The quadcopter holds its height by an air-pressure sensor on the circuit board. Propeller draughts and light disturb the sensor, so a pad of open-celled foam goes over it, 6.6 mm square with 1 mm corner radii and 3 mm thick. The pad has no adhesive of its own.

Your part fixes the pad to the board. Taking the sensor's centre on the board's face as datum, the sensor is 2 × 2.5 mm and 0.95 mm high, with its port in the lid. Air must reach the port through the pad, and nothing sticky may touch the lid. The joint sees vibration and summer heat, but hardly any load. It is placed by hand or tweezers, once, 100,000 times a year.

The pad needs a raised, sticky rim, and the sensor needs open space. A square frame of foam strip with adhesive on both faces gives both in one piece, with no glue to dose.

The outside matches the pad, 6.6 mm square with 1 mm corners, so the two are easy to line up by eye. The window is 3.5 mm square, which leaves at least 0.5 mm round the sensor for hand placing and a 1.55 mm rim to stick to.

The frame is 1.5 mm thick. The pad therefore stays 0.55 mm above the sensor's lid, and the port opens into free air under the foam. One die cuts outline and window through foam and adhesive together, so no adhesive is left across the opening.

CAD program (build123d, mm):

```python
"""Barometer frame. Adhesive on both faces. It stands round the sensor and higher than its lid, so that no adhesive lies on the port."""

from build123d import *

FOAM_WIDE = 6.6
FOAM_CORNER = 1
FRAME, FRAME_WINDOW = 1.5, 3.5  # the adhesive frame round the barometer, which is 2 x 2.5 x 0.95

with BuildPart() as frame:
    with BuildSketch():
        RectangleRounded(FOAM_WIDE, FOAM_WIDE, FOAM_CORNER)
        RectangleRounded(FRAME_WINDOW, FRAME_WINDOW, FOAM_CORNER / 2, mode=Mode.SUBTRACT)
    extrude(amount=FRAME)

result = frame.part
```
